- Closes a shallow metal box at the wearer's back that carries twist between the two halves of a powered hip belt.
- Datum: centre of the box's rim, X along it.
- The rim is aluminium, 170 × 45.1 mm outside with 4.7 mm corner radii. Its flat land is 3.4 mm wide and stands 7.8 mm above a 1.7 mm back wall. Over the middle 25 mm of the length, a latch's recess humps this wall toward the cover: from 12 to 2 mm below the rim's centre the land is 5.6 mm above it, and from there the gap shrinks evenly to 3.5 mm at the upper long side.
- Load: 22 N m of twist about X, reversing with every stride. The joint to the rim must carry shear all round.
- Leads bend over the lower long edge. A rubber edging goes there and needs 1.1 mm of free edge to grip behind.
- A foam pad lies on the outer face, which must be flat.
- Sweat and rain; 8,000 a year.

The cover works as a shear skin. Between the middles of its walls the box encloses about 41.7 × 9.25 = 386 mm², so 22 N m gives a shear flow of 22,000 / (2 × 386) = 28.5 N/mm. In a 1.2 mm sheet that is 24 MPa. At the latch's hump the box encloses only about 290 mm², so the flow rises to 38 N/mm and the stress to 32 MPa. 5052-H32 carries that easily, and this alloy can be stir-welded to the rim. A continuous weld suits the load better than screws, which would gather the shear at a few points.

The blank is a plain rectangle, 172.6 × 47.7 mm with 6 mm corners. It overhangs the rim by 1.3 mm all round, which gives the edging its 1.1 mm of grip. There are no holes or bends, so one blanking stroke makes it and the pad gets a flat face.

The part in build123d (millimetres):

```python
"""Spine cover. Y is up; the rim's centre is at Y = 1.45 and its land at Z = -7.3, and the outer face looks toward -Z."""

import math
from build123d import *

SPINE, SPINE_HALF, SPINE_LOW, SPINE_TOP = 8.5, 86.3, -22.4, 25.3  # a closed box under the pad carries the hips' opposite torques from end to end
SPINE_COVER_T = 1.2
SPINE_R = 6
CUT = Mode.SUBTRACT


def shape(points, z=0, on=Plane.XY):
    """A flat face through the corners (x, y) or (x, y, radius), at the height z over a plane."""
    if sum(a[0] * b[1] - a[1] * b[0] for a, b in zip(points, [*points[1:], points[0]])) < 0:
        points = points[::-1]
    spots, runs = [Vector(p[0], p[1], z) for p in points], []
    for i, (p, here) in enumerate(zip(points, spots)):
        back, ahead = (spots[i - 1] - here).normalized(), (spots[(i + 1) % len(spots)] - here).normalized()
        r, half = p[2] if len(p) > 2 else 0, math.radians(back.get_angle(ahead)) / 2
        leg = r / math.tan(half)
        runs.append((here + back * leg, here + (back + ahead).normalized() * (r / math.sin(half) - r), here + ahead * leg) if r else (here,))
    edges = []
    for run, following in zip(runs, runs[1:] + runs[:1]):
        if len(run) == 3:
            edges.append(Edge.make_three_point_arc(*run))
        if (run[-1] - following[0]).length > 1e-6:
            edges.append(Edge.make_line(run[-1], following[0]))
    return on * Face(Wire(edges))


def field(x0, x1, y0, y1, r=0, z=0, on=Plane.XY):
    return shape([(x0, y0, r), (x1, y0, r), (x1, y1, r), (x0, y1, r)], z, on)


def disc(d, at=(0, 0), z=0, on=Plane.XY):
    return Face(Wire.make_circle(d / 2, Plane(on.from_local_coords((*at, z)), on.x_dir, on.z_dir)))


def spine_outline(less=0, z=0):
    return field(less - SPINE_HALF, SPINE_HALF - less, SPINE_LOW + less, SPINE_TOP - less, SPINE_R - less, z)


outline = spine_outline(0, -SPINE)
thickness = SPINE_COVER_T
holes = ()
d = 2.4

with BuildPart() as bare:
    extrude(outline, thickness)
    for at in holes:
        extrude(disc(d, at), thickness, mode=CUT)

result = bare.part
```
